A belt drive runs along the side of a robot's forearm and needs a weatherproof cover that a fitter can take off.

Datum: the wrist's tilt axis and the forearm's flat rim.

- The rim's outline is 505 mm long: a 64 mm radius round the tilt axis, a waist 108 wide, and a squarer end 118 wide. Its gasket is 0.8 mm thick when squeezed.
- Pulleys 58 mm across stand on the tilt axis and 235 mm behind it. Their end screws rise 17 mm above the rim.
- A 36 mm hole passes right through the forearm 101 mm behind the axis. It stays open, sealed round its edge by a 45 mm gasket ring. The belt's two runs pass it on either side, 49 mm apart, and reach 8 mm above the rim.
- Trapped air must breathe through a 42 mm stick-on membrane.
- Three M5 threads on the outside take the user's own fittings.
- Hosed down, and knocked now and then.
- 300 a year.

The end screws set the height. The roof lies 21.5 mm above the rim on the inside, which clears them by 4.5 mm.

The cover is cast in sand from A356 with 4.5 mm walls. Sheet metal would need a press tool for the bevelled shell, too dear for 300 a year. The rim is milled flat.

Fourteen M4 screws hold it, because a long narrow gasket leaks between screws set far apart. Each passes through a boss inside the wall, and its head sits in a counterbore cut down through the bevel.

Round the 36 mm hole a cast collar comes down to the rim's level, so the same milling cut faces it for the ring gasket. It is 45 mm across and clears the belt by barely 2 mm on each side, so the screw holes are set out from the collar, lest a shifted core bring it against the belt.

At the squarer end a raised panel gives the membrane a flat bed inside. Left as cast, that bed would be too rough for the membrane's adhesive to keep water out, so a face 46 mm across and 1 mm deep is milled there from the rim's side. It leaves 3.5 mm of roof, and 2 mm to spare all round the membrane. Eight holes of 4 mm let the air through and keep most of a jet off the membrane. The three M5 holes for the user's fittings are tapped right through, so the screws that close them go in with thread locker, which keeps water out.

CAD program (FreeCAD, mm):

```python
"""Near cheek cover. X runs along the forearm to the wrist, Z out of its side: the tilt axis stands at X 745, Y 0, and the forearm's rim lies at Z 92."""

import math
import FreeCAD as App
import Part
from FreeCAD import Vector


def polar(r, angle, at=(0, 0)):
    return at[0] + r * math.cos(math.radians(angle)), at[1] + r * math.sin(math.radians(angle))


CLEAR_D = {4: 4.5, 5: 5.5}
SINK_D = {4: 8, 5: 11}

FOREARM_LENGTH = 745
DRAFT = math.tan(math.radians(1.2))
STOCK = 3
COVER_WALL = 4.5
GASKET = 0.8
CHEEK_R = 64
FORE_RIM = 92
FORE_SIDE = [(330, -33, 26), (600, -854, -800), (FOREARM_LENGTH, 0, CHEEK_R), (600, 854, -800), (330, 33, 26)]
FORE_CROWN = dict(eave=100, top=118, bevel=23)
FORE_PANEL, PANEL_LEVELS = [(336, -26, 24), (396, -2, 42), (586, 41, 5), (336, 29, 24)], [(100, 0), (110, 1), (125, 15)]
VENTS, VENT_D = [(x, y) for x in (367, 380) for y in (-9, 0, 9, 18)], 4
MEMBRANE_BED, MEMBRANE_AT = (46, 1), [sum(v) / len(VENTS) for v in zip(*VENTS)]  # milled into the roof from inside, as the membrane won't seal on a cast face: width and depth
EYE_AT, EYE_D, EYE_WALL = (644, 0), 36, 4.5
CHEEK_SPOTS = [(x, s * y) for x, y in ((324, 50), (406, 50), (494, 48), (580, 47), (652, 49), (732, 55), (792, 32)) for s in (1, -1)]
CHEEK_BOSS_D = 12
CHEEK_SEAT, CHEEK_GRIP = FORE_RIM + 4.5, 4.5
CHEEK_SPARE_SPOTS, CHEEK_SPARE_SEAT = [(527, -36), (551, -36)], 111
PANEL_SPARE_SPOTS, PANEL_SPARE_SEAT = [(447, 26)], 120
SPARE_D, SPARE_THROUGH = 5, 6


def arcs(circles, inset=0.0, least=3):
    """Centre, radius, first angle and sweep of each arc of an outline."""
    ways = [math.degrees(math.atan2(v - y, u - x) - math.acos((r - s) / math.hypot(u - x, v - y))) for (x, y, r), (u, v, s) in zip(circles, circles[1:] + circles[:1])]
    for (x, y, r), a, b in zip(circles, ways[-1:] + ways, ways):
        turn = (b - a) % 360 if r > 0 else -((a - b) % 360)
        radius = max(r - inset, min(r, least)) if r > 0 else r - inset
        yield polar((r - inset - radius) / math.cos(math.radians(turn / 2)), a + turn / 2, (x, y)), radius, a, turn


def outline(circles, inset=0.0, z=0.0):
    """An outline as a wire at height z."""
    spots = [[Vector(*polar(r, a + turn * k / 2, at), z) for k in range(3)] for at, r, a, turn in arcs(circles, inset)]
    edges = []
    for p, q in zip(spots, spots[1:] + spots[:1]):
        edges.append(Part.Arc(*p).toShape())
        edges.append(Part.LineSegment(p[2], q[0]).toShape())
    return Part.Wire(edges)


def level(shape, z):
    """The edges of a shape that lie at height z."""
    return [e for e in shape.Edges if all(abs(p.z - z) < 1e-4 for p in [v.Point for v in e.Vertexes] + [e.CenterOfMass])]


def stack(circles, levels, rounds=()):
    """A solid through the outline at each level (z, inset), with the edges at some levels rounded: (z, radius)."""
    solid = Part.makeLoft([outline(circles, inset, z) for z, inset in levels], True, True)
    for z, radius in rounds:
        solid = solid.makeFillet(radius, level(solid, z))
    return solid


def crown(circles, rim, eave, top, bevel, wall=0.0):
    """A cover from its rim up: a side wall, a bevel and a flat roof. With wall: the room under it."""
    sunk = wall * 0.42
    side = wall + DRAFT * (eave - rim)
    return stack(circles, [(rim, wall), (eave - sunk, side), (top - wall, bevel + sunk)], [(eave - sunk, 10 - wall), (top - wall, 8 - wall)])


def seam_outward(shape, at):
    """Turn a round shape so that its seam points to the nearer side of the cover."""
    return shape.rotated(Vector(*at, 0), Vector(0, 0, 1), 90 if at[1] > 0 else -90)


def bosses(spots, z0, z1, d):
    """Screw bosses with draft, of diameter d at their free end z0."""
    return [seam_outward(Part.makeCone(d / 2, d / 2 + DRAFT * (z1 - z0), z1 - z0, Vector(*at, z0)), at) for at in spots]


def bores(spots, d, z0, z1):
    """Cylinders of diameter d from z0 up to z1."""
    return [seam_outward(Part.makeCylinder(d / 2, z1 - z0, Vector(*at, z0)), at) for at in spots]


def holes(spots, d, seat, grip, above):
    """Clearance holes, counterbored from that far above the seat."""
    return bores(spots, CLEAR_D[d], seat - grip - 0.1, seat) + bores(spots, SINK_D[d], seat, seat + above)


def cheek_cover_cast():
    """The casting as poured, with stock under its rim."""
    low, top = FORE_RIM + GASKET - STOCK, PANEL_LEVELS[-1][0]

    outside = crown(FORE_SIDE, low, **FORE_CROWN).fuse(stack(FORE_PANEL, PANEL_LEVELS))
    eye = [
        Part.makeCone(EYE_D / 2 - 0.6, EYE_D / 2, 114 - (low - 1), Vector(*EYE_AT, low - 1)),
        Part.makeCone(EYE_D / 2, EYE_D / 2 + 3, 5, Vector(*EYE_AT, 114)),
    ]
    outside = outside.cut(eye)

    room = crown(FORE_SIDE, low - 1, **FORE_CROWN, wall=COVER_WALL)
    room = room.cut(bosses(CHEEK_SPOTS, low - 2, FORE_CROWN["top"], CHEEK_BOSS_D + 1))
    room = room.fuse(stack(FORE_PANEL, [(110, 17), (top - COVER_WALL, 20)]))
    eye_r, eye_height = (EYE_D + 2 * EYE_WALL + 1) / 2, top - (low - 2)
    eye_post = Part.makeCone(eye_r - DRAFT * eye_height, eye_r, eye_height, Vector(*EYE_AT, low - 2))
    room = room.cut(
        [eye_post]
        + bosses(CHEEK_SPARE_SPOTS, CHEEK_SPARE_SEAT - SPARE_THROUGH, top, 15)
        + bosses(PANEL_SPARE_SPOTS, PANEL_SPARE_SEAT - SPARE_THROUGH, top, 17)
    )
    return outside.cut(room)


def make_near_cheek_cover():
    cover = cheek_cover_cast()
    cover = cover.cut(Part.makeBox(700, 300, 20, Vector(200, -150, FORE_RIM + GASKET - 20)))
    cover = cover.cut(
        holes(CHEEK_SPOTS, 4, CHEEK_SEAT, CHEEK_GRIP, 30)
        + holes(CHEEK_SPARE_SPOTS, SPARE_D, CHEEK_SPARE_SEAT, 0, 20)
        + holes(PANEL_SPARE_SPOTS, SPARE_D, PANEL_SPARE_SEAT, 0, 20)
    )
    cover = cover.cut(
        bores(CHEEK_SPARE_SPOTS, SPARE_D, CHEEK_SPARE_SEAT - SPARE_THROUGH, CHEEK_SPARE_SEAT + 0.1)
        + bores(PANEL_SPARE_SPOTS, SPARE_D, PANEL_SPARE_SEAT - SPARE_THROUGH, PANEL_SPARE_SEAT + 0.1)
    )
    (bed, deep), top = MEMBRANE_BED, PANEL_LEVELS[-1][0]
    roof = top - COVER_WALL
    cover = cover.cut(Part.makeCylinder(bed / 2, deep + 1, Vector(*MEMBRANE_AT, roof - 1)))
    cover = cover.cut(bores(VENTS, VENT_D, top - 10, top))
    return cover.removeSplitter()


result = make_near_cheek_cover()
Part.show(result)
```
